- Under a ramp cover stand four upright aluminium ribs that carry a bowed panel. This part ties them into one frame and fixes it to the floor.
- Datum: x 0 is the ramp's middle; y is measured from the machine's turning axis, negative to the rear.
- Ribs: 10 mm thick, centred on x ±45 and ±135, standing from y -650 to -205, welded on. From there they slope up and forward, and carry the panel as far as y -40.
- Floor: 8 mm aluminium panels. Seams 8 mm wide run along x 0 and along y -400.
- Under the cross seam, and under the other one behind it, is a steel strip 90 mm wide and 8 mm thick, which can take M6 threads. Elsewhere there is only the aluminium.
- Load: a person's 1,500 N on the ribs.
- Width available inside the ramp: 430 mm.
- Six a year.

The floor backs this part everywhere, so it needn't be stiff by itself. A flat plate of 8 mm 5052-H32, laser-cut, is enough. It is 445 mm long, as long as the ribs' feet, and 300 mm wide, which leaves 10 mm outside the outer ribs for their welds.

The screws decide the rest, since the steel strips under the seams hold a thread better than the aluminium panels. Two holes lie at x ±25, y -620, one on each side of the seam along x 0. Two more lie at x ±90, y -433, behind the cross seam but still over its strip.

All four fall between ribs: the inner pair is 15 mm from the nearest rib's face, and the outer pair is midway between two ribs. A key reaches them all. The holes are 7 mm for M6, so the welded frame can be shifted a little to meet the threads.

A person on the ribs' front end, at y -40, tips the frame forward, and there the floor is no help against lifting. At worst the aluminium ahead of the cross strip gives way and the frame tips about the strip's front edge, y -355. The long strip under the rear pair bends up when it is pulled, so the pair behind the cross seam, only 78 mm from that edge, may have to hold the frame nearly alone, with 1,500 x 315 / 78 / 2 = 3,030 N a screw. M6 in 8 mm of steel bears that. Each of these screws pulls midway between two ribs' faces 80 mm apart, so the plate bends by at most 3,030 x 80 / 4 = 60,600 Nmm. Over a width of 80 mm, less the hole, that is about 78 MPa at the screw, which 5052-H32 bears; beside the welds, where it is softer, the plate bends less.

The part in FreeCAD (millimetres):

```python
"""Panel foot. Ties the ribs together, and is screwed through the floor panels to the steel strips under their seams"""

import FreeCAD as App
import Part
from FreeCAD import Vector

GREY_W = 300
GREY_FOOT = (-650, -205)
GREY_FOOT_T = 8
SEAM_REAR = -400

GREY_FOOT_SCREWS = [(s * x, y) for s in (-1, 1) for x, y in ((25, -620), (90, SEAM_REAR - 33))]

p = Part.makeBox(GREY_W, GREY_FOOT[1] - GREY_FOOT[0], GREY_FOOT_T, Vector(-GREY_W / 2, GREY_FOOT[0], 0))
p = p.makeFillet(6, [e for e in p.Edges if e.BoundBox.ZLength > GREY_FOOT_T / 2])

# screw holes
p = p.cut([Part.makeCylinder(7 / 2, GREY_FOOT_T + 2, Vector(x, y, -1)) for x, y in GREY_FOOT_SCREWS])

result = p
Part.show(result)
```
